- Mounts one end of an air cylinder on the side of a gripper frame; each of two cylinders has a foot at the front and one at the rear.
- Datum: the cylinder's axis and its end face.
- Cylinder: ISO 15552, bore 50. It has a 40 mm collar, four M8 threads on a 46.5 mm square and 65 mm square end caps.
- The frame's flat side lies 36 mm from the axis and is 12.7 mm thick; screws can come through it from inside.
- Room: a sliding plate passes 49 mm below the axis.
- Load: up to 1,178 N along the axis, both ways, at every stroke.
- The same piece should fit left and right, front and rear.
- 4,000 a year.

One foot for four places has to be symmetrical. It is a plain block 72 mm wide, 36 mm to either side of the axis, so it can be turned round for the other cylinder. At 63.5 mm high it stays 17 mm clear of the sliding plate.

The cylinder's collar centres in a 40 mm bore, and four 9 mm holes take its M8 screws. The thrust then goes into the frame through two M6 screws in the side face. With two feet to a cylinder, that is 1,178 / 4 = 295 N of shear on each. The thrust also acts 36 mm out from the frame, so it tips the feet. At worst each foot takes its half alone: 589 x 36 = 21,200 N mm, with only 6.35 mm from the screws to the foot's edge. That is 3,340 N, or 1,670 N of pull on each screw. An M6 screw of class 8.8, fully tightened, clamps with about 9,000 N, so the joint stays shut, but the screws must not be left loose.

The 12.7 mm thickness leaves 3.3 mm beside those M6 threads. They sit 20 mm apart, which keeps them at least 5 mm away from both the collar's bore and the M8 holes.

It is sawn from 6061-T6 bar, milled and drilled, then tumbled and anodised.

CAD program (CadQuery, mm):

```python
"""Cylinder foot."""

import cadquery as cq

PITCH = {3: 0.5, 4: 0.7, 5: 0.8, 6: 1, 8: 1.25, 10: 1.5, 12: 1.75, 16: 2, 20: 2.5, 24: 3, 30: 3.5}
CLEARANCE = {3: 3.2, 4: 4.5, 5: 5.5, 6: 6.6, 8: 9, 10: 11, 12: 13.5, 16: 17.5, 20: 22, 24: 26}
LEAD_IN = 0.8
FRAME_W = 250
AIR_HOLES = 46.5
AIR_COLLAR = 40
SHIFT_AT = (161, -56, -395)  # front face of a side cylinder
FOOT_PLATE, FOOT_HEIGHT, FOOT_SCREWS = 12.7, 63.5, 20
FOOT_REACH = SHIFT_AT[0] - FRAME_W / 2


def tap_drill(d, depth):
    """Diameter and depth of the hole under a thread."""
    pitch = PITCH[d]
    return round(d - pitch + 0.01, 1), depth + 2 * pitch


def make_cylinder_foot():
    # cylinder collar
    foot = (
        cq.Workplane("XY")
        .box(2 * FOOT_REACH, FOOT_HEIGHT, FOOT_PLATE, centered=(True, True, False))
        .faces(">Z")
        .workplane()
        .hole(AIR_COLLAR)
        .faces(">Z")
        .edges("%CIRCLE")
        .chamfer(LEAD_IN)
    )

    # cylinder screws
    foot = (
        foot.copyWorkplane(cq.Workplane("XY", origin=(0, 0, FOOT_PLATE)))
        .rarray(AIR_HOLES, AIR_HOLES, 2, 2)
        .hole(CLEARANCE[8])
    )

    # band screws
    core, deep = tap_drill(6, 10)
    return (
        foot.copyWorkplane(cq.Workplane("ZY", origin=(-FOOT_REACH, 0, FOOT_PLATE / 2)))
        .pushPoints([(0, FOOT_SCREWS / 2), (0, -FOOT_SCREWS / 2)])
        .cboreHole(core, 6, 10, depth=deep)
    )


result = make_cylinder_foot()
```
